Under the stop button of a robotic lawn mower, this part holds two magnets, 6 mm across and 3 mm high, up to two sensors, and it keeps the button from coming out of its guides. Seen from a point midway between the guides' lower ends, z up, the guides are 13 mm across at (±27, 0) with slots of 10 x 8.5 mm; the button's 8.1 mm posts end there at z 0 with pilot holes for 3.9 mm screws, and the sensors' undersides lie at z 2 over (-27, 13) and (27, -13), where the magnets belong. A spring presses the part up against the guides with up to 7 N, a press moves it 4 mm down or tilts it, rain from the button's well drips past, the opening around it is 89 x 53 mm, and 60,000 are made a year.

At 7 N strength is no issue; the part has to put two magnets in the right place and stay there outdoors. A 3 mm plate of ASA does that, injection moulded with a pin gate underneath.

The plate is 68 x 38 mm with two opposite corners cut off, as the magnets sit at the other two. It is the same after half a turn, so it fits either way round. Two 4.4 mm holes take the screws into the posts. The plate is wider than the guides' slots, so it meets their ends and stops the button on its way up.

Each magnet is glued into a 6.1 mm pocket that opens downward. Above it a boss rises 1 mm over the plate and closes the pocket against dripping water. That leaves 1 mm of air to the sensor at rest.

The part in build123d (millimetres):

```python
"""Stop yoke. It hangs under the well on the button's posts, and holds the magnets up to the switches from dry pockets.

Here z 0 lies 9.5 mm above the guides' lower ends, so the plate's top is at z -9.5.
"""

import math
from build123d import *

THIN_WALL = 2.5
CLEAR = 4.4
MAGNET_POCKET = 6.1
HALL = (23, 10, 6)
STOP_TRAVEL = 4
WELL_Z = 1
STOP_TOP = 19
STOP_POSTS = 27
STOP_GAP = 2
STOP_MAGNETS = [(-STOP_POSTS, 13), (STOP_POSTS, -13)]  # one at each end of the button
STOP_GUIDE = (WELL_Z - THIN_WALL - HALL[2] - STOP_GAP, STOP_TOP - THIN_WALL - STOP_TRAVEL)
YOKE, YOKE_THICK = [(20, -19, 4), (34, -19, 5), (34, 6, 5)], 3  # one end; the other is turned half round
ON_BASE = (Align.CENTER, Align.CENTER, Align.MIN)


def lean(height, draft):
    return abs(height) * math.tan(math.radians(draft))


def both_sides(half):
    """A +x half, and its mirror image back to the start."""
    return [*half, *((-p[0], *p[1:]) for p in reversed(half) if p[0])]


def headings(corners):
    """The corners as points, the way from each to the next, and the turn at each."""
    points = [Vector(c[0], c[1]) for c in corners]
    ways = [(b - a).normalized() for a, b in zip(points, points[1:] + points[:1])]
    return points, ways, [math.atan2(ways[k - 1].cross(way).Z, ways[k - 1].dot(way)) for k, way in enumerate(ways)]


def shrunk(corners, inset):
    """Corners (x, y, radius), anticlockwise and inset smaller all round."""
    points, ways, turns = headings(corners)
    if sum(a.cross(b).Z for a, b in zip(points, points[1:] + points[:1])) < 0:
        return shrunk(corners[::-1], inset)
    points = [p + Vector(0, 0, 1).cross(ways[k - 1] + ways[k]) * (inset / (1 + math.cos(turns[k]))) for k, p in enumerate(points)]
    return [(p.X, p.Y, max(c[2] - inset * math.copysign(1, t), 0.4) if len(c) > 2 and c[2] else 0) for p, c, t in zip(points, corners, turns)]


def outline(corners, z=0, inset=0, plane=Plane.XY):
    """The sketch through corners (x, y, radius), drawn inset smaller all round, z above its plane."""
    corners = shrunk(corners, inset)
    points, ways, turns = headings(corners)
    reach = [c[2] * math.tan(abs(t) / 2) for c, t in zip(corners, turns)]
    room = [min(1, 0.98 * (points[k] - points[k - 1]).length / max(reach[k] + reach[k - 1], 1e-9)) for k in range(len(points))]
    reach = [r * min(room[k], room[(k + 1) % len(room)]) for k, r in enumerate(reach)]
    edges = []
    for k, p in enumerate(points):
        edges.append(Edge.make_line(points[k - 1] + ways[k - 1] * reach[k - 1], p - ways[k - 1] * reach[k]))
        if reach[k]:
            edges.append(Edge.make_tangent_arc(p - ways[k - 1] * reach[k], ways[k - 1], p + ways[k] * reach[k]))
    return plane.offset(z) * Face(Wire(edges))


def prism(corners, z0, z1, draft=1, inset=0, mode=Mode.ADD, plane=Plane.XY):
    """An outline at z0, carried to z1; it narrows on the way by the draft."""
    loft([outline(corners, z0, inset, plane), outline(corners, z1, inset + lean(z1 - z0, draft), plane)], ruled=True, mode=mode)


def bosses(spots, d, tip, root, draft=1, mode=Mode.ADD, plane=Plane.XY):
    """Round bosses, d across at the tip and wider toward the root."""
    with Locations(*[plane.location * Pos(x, y, tip) * Rot(180 * (root < tip), 0, 0) for x, y in spots]):
        if draft:
            Cone(d / 2, d / 2 + lean(root - tip, draft), abs(root - tip), align=ON_BASE, mode=mode)
        else:
            Cylinder(d / 2, abs(root - tip), align=ON_BASE, mode=mode)


def holes(spots, d, floor, mouth, draft=0, plane=Plane.XY, mode=Mode.SUBTRACT):
    bosses(spots, d, floor, mouth, draft, mode, plane)


top, under = STOP_GUIDE[0], STOP_GUIDE[0] - YOKE_THICK
with BuildPart() as yoke:
    prism([*YOKE, *((-x, -y, r) for x, y, r in YOKE)], under, top, 2)
    bosses(STOP_MAGNETS, 9.4, top + 1, top - 1, 2)
    holes(STOP_MAGNETS, MAGNET_POCKET, top, under)
    holes(both_sides([(STOP_POSTS, 0)]), CLEAR, under, top)

result = yoke.part
```
